Inside a stackable 9 V plug, 15.8 mm square and 6.4 mm high, two equal contacts each carry one pole, at up to 0.1 A. Design that contact. Heights count from the plug's studded face. Above, it must offer metal flush with the sides of two 4.88 mm studs, 8 mm apart and 4 mm from the plug's middle, to whatever is stacked on top; the studs are 1.7 mm high, on a top 1.1 mm thick. Below, it must press on a like stud of the face underneath, whose metal covers only a quarter of the stud and 0.6 mm more, at any of four quarter turns. It must also reach one core of an uncut flat lead: 1.6 mm across, centred 0.8 mm from the plug's middle and 2.6 mm below the face. Plugs are pulled off and pressed on often by children. 200,000 a year.

One piece of metal has to be terminal, spring and cable connector, so I stamp it from 0.3 mm spring-hard phosphor bronze and nickel plate it.

Two fingers rise from a web and curl into quarter rings, whose outside is flush with the 4.88 mm studs. Below the web a leaf 1.15 mm high runs 5.2 mm to a shoe. The shoe is centred on a stud, which is why it meets the ring or its 0.6 mm tip at every quarter turn. The ring below bends it out by 0.3 mm. At 110,000 MPa for the modulus, that takes 3 x 110,000 x (1.15 x 0.3³ / 12) x 0.3 / 5.2³ = 1.8 N. The stress at the root is 1.8 x 5.2 / (1.15 x 0.3² / 6) = 540 MPa. Soft brass wouldn't bear that, and the bronze does so only in a spring temper that yields at 600 MPa or more. The shoe's end flares by 25° to ride over the stud.

An arm reaches inwards and turns down into a pointed tooth. It pierces the core and ends 0.7 mm past its middle, so the lead needs no stripping or solder.

The model, in FreeCAD:

```python
"""Plug contact. Rings on the studs above, a leaf that presses about 1.8 N on a ring below, and a tooth for one core of the lead. Drawn free."""

import math
import FreeCAD as App
import Part
from FreeCAD import Vector

PITCH = 8
STUD_D = 4.88
LEDGE = 1.1
STRIP, STRIP_R = 0.3, 0.9
RING_R = STUD_D / 2 - STRIP  # inside of the quarter ring on a stud
RING_Z, RING_TIP = (0.15, 1.5), 0.6  # a plug that is turned a quarter bears on the tip
FINGER_W, FINGER_SET = 0.9, 0.3
WEB_X = PITCH / 2 + RING_R
WEB_Y = PITCH / 2 + FINGER_SET + FINGER_W
WINDOW_PLAY = 0.03
PLUG_WEB_Z, LEAF_Z, LEAF_ROOT_Y = (-3.15, -2.35), (-4.65, -3.5), 1.2
SHOE_W, SHOE_Z, FLARE_ANGLE, FLARE_L = 1.6, -5.3, 25, 0.55  # the ring below bends the leaf out by 0.3
SHOE_Y = (-(PITCH + SHOE_W) / 2, -(PITCH - SHOE_W) / 2)  # centred on a stud, so that it finds metal at every quarter turn
ARM_Y, ARM_W, TOOTH_Z, TOOTH_POINT, TOOTH_LAND = 1.5, 1.6, -3.3, 0.9, 0.4
CORE_WIRE_D = 1.6  # each of the lead's two cores
SIDES = (-1, 1)


def block(x0, x1, y0, y1, z0, z1):
    """A box between its six faces."""
    return Part.makeBox(x1 - x0, y1 - y0, z1 - z0, Vector(x0, y0, z0))


def polar(radius, angle):
    return Vector(radius * math.cos(math.radians(angle)), radius * math.sin(math.radians(angle)), 0)


def strip_section(start, heading, moves):
    """Section of bent strip along its middle line: a move is a length, or (inside radius, degrees to the left)."""
    at = Vector(*start)
    across = polar(STRIP / 2, heading + 90)
    first = Part.LineSegment(at + across, at - across).toShape()
    right, left = [], []
    for move in moves:
        if isinstance(move, tuple):
            radius = math.copysign(move[0] + STRIP / 2, move[1])
            centre = at + polar(radius, heading + 90)
            for edges, offset in ((right, -STRIP / 2), (left, STRIP / 2)):
                points = [centre + polar(offset - radius, heading + 90 + turn) for turn in (0, move[1] / 2, move[1])]
                edges.append(Part.Arc(*points).toShape())
            heading += move[1]
            at = centre - polar(radius, heading + 90)
        else:
            end = at + polar(move, heading)
            across = polar(STRIP / 2, heading + 90)
            right.append(Part.LineSegment(at - across, end - across).toShape())
            left.append(Part.LineSegment(at + across, end + across).toShape())
            at = end
    across = polar(STRIP / 2, heading + 90)
    last = Part.LineSegment(at - across, at + across).toShape()
    return Part.Face(Part.Wire([first] + right + [last] + left[::-1]))


def upright(section, y0, y1):
    """A section that is set up in the XZ plane and extruded from y0 to y1."""
    placement = App.Placement(Vector(0, y0, 0), App.Rotation(Vector(1, 0, 0), 90))
    return section.transformed(placement.toMatrix()).extrude(Vector(0, y1 - y0, 0))


def contact_rings(web_top):
    """The two fingers of a contact, each with a quarter ring that lies in a stud's side."""
    shapes = []
    for y in (-PITCH / 2, PITCH / 2):
        shapes.append(block(-WEB_X - STRIP, -WEB_X, y - FINGER_SET - FINGER_W, y - FINGER_SET, web_top, RING_Z[1]))
        ring = strip_section((-WEB_X - STRIP / 2, y - FINGER_SET, RING_Z[0]), 90, [FINGER_SET, (RING_R, -90), RING_TIP])
        shapes.append(ring.extrude(Vector(0, 0, RING_Z[1] - RING_Z[0])))
    return shapes


CONTACT_X = WEB_X + STRIP / 2
ARM_Z = -LEDGE - WINDOW_PLAY - STRIP  # underside of a contact's arm
MID_R = STRIP_R + STRIP / 2
ARM_RISE = ARM_Z - STRIP_R - PLUG_WEB_Z[1]
ARM_L = CONTACT_X - CORE_WIRE_D / 2 - 2 * MID_R
TOOTH_L = ARM_Z - STRIP_R - TOOTH_Z

bottom, top = PLUG_WEB_Z
faces = (-WEB_X - STRIP, -WEB_X)
shoe = strip_section((-CONTACT_X, LEAF_Z[0], 0), -90, [LEAF_Z[0] - SHOE_Z, (STRIP_R, -FLARE_ANGLE), FLARE_L])
arm = strip_section((-CONTACT_X, top, 0), 90, [ARM_RISE, (STRIP_R, -90), ARM_L, (STRIP_R, -90), TOOTH_L])
part = block(*faces, -WEB_Y, WEB_Y, bottom, top).multiFuse(contact_rings(top) + [
    block(*faces, LEAF_ROOT_Y, WEB_Y, LEAF_Z[1], bottom),
    block(*faces, SHOE_Y[0], WEB_Y, *LEAF_Z),
    upright(shoe, *SHOE_Y),
    upright(arm, ARM_Y - ARM_W / 2, ARM_Y + ARM_W / 2),
]).removeSplitter()
for side in SIDES:
    x = -CORE_WIRE_D / 2 - STRIP
    edge = ARM_Y + side * ARM_W / 2
    corner = Vector(x, ARM_Y + side * TOOTH_LAND / 2, TOOTH_Z)
    outline = Part.makePolygon([corner, Vector(x, edge, TOOTH_Z), Vector(x, edge, TOOTH_Z + TOOTH_POINT), corner])
    part = part.cut(Part.Face(outline).extrude(Vector(2 * STRIP, 0, 0)))

result = part.removeSplitter()
Part.show(result)
```
